A robot's leg arm is a 2 mm acrylic beam that turns on a 4.46 mm steel journal. Alone, it is too thin to stay upright on the journal. Design a cheek for each side of the beam that steadies this bearing. Between the washer on the body and the wheel there is 2.15 mm free on either side of the beam. A flat strip runs under the beam, with its top 3 mm below the pivot. It starts 6 mm ahead of the pivot, where it is 6 mm wide, centred on the beam. The foot is 82 mm ahead and can be pulled sideways with 4.2 N. Each robot takes four cheeks, so 40 are needed a year, for dry indoor use.

The sideways pull tips the arm with 4.2 x 82 = 344 N mm. On the bore of a 2 mm sheet alone, the edge pressure would be 6 x 344/(4.5 x 2²) = 115 MPa, which crushes acrylic. With a 2 mm cheek on each side the bearing is 6 mm long, and the pressure drops to about 13 MPa.

The cheeks are laser-cut from acrylic like the beam, so solvent cement joins them. They are set on the axle as a jig, and their 4.5 mm bores are reamed.

A plain pad would pass the moment only through its glued face. I therefore extend each cheek forward in a toe that ends 14 mm ahead of the pivot. It stands on the strip for 8 mm and is cemented there as well. The top slopes down along the toe, and most corners are rounded. The outline is the same for both sides of the beam.

The model, in CadQuery:

```python
"""Arm boss. One is cemented to each side of the beam, with the axle as the jig. They lengthen its bearing, and their toes stand on the rib."""

import cadquery as cq

SHEET = 2  # cast sheet, picked to within 0.1
PIVOT_D = 4.5
BEAM_BOTTOM = -3
BOSS_L, BOSS_TOP, BOSS_CORNER = 10, 6, 1.5
BOSS_THROAT, TOE_X, TOE_TOP = 0.8, -14, -1


def corners(body, *points):
    """The body's upright edges at these points."""
    return body.newObject([body.edges(cq.selectors.NearestToPointSelector((*p, 0))).val() for p in points])


front, back, bottom = -BOSS_L / 2, BOSS_L / 2, BEAM_BOTTOM - SHEET
boss = (
    cq.Workplane("XY")
    .polyline([(TOE_X, BEAM_BOTTOM), (front, BEAM_BOTTOM), (front, bottom), (back, bottom), (back, BOSS_TOP), (front, BOSS_TOP), (TOE_X, TOE_TOP)])
    .close()
    .extrude(SHEET / 2, both=True)
)
boss = corners(boss, (back, bottom), (back, BOSS_TOP), (front, BOSS_TOP), (TOE_X, TOE_TOP)).fillet(BOSS_CORNER)
boss = corners(boss, (front, BEAM_BOTTOM)).fillet(BOSS_THROAT)
boss = boss.cut(cq.Workplane("XY").circle(PIVOT_D / 2).extrude(SHEET, both=True))  # reamed

result = boss
```
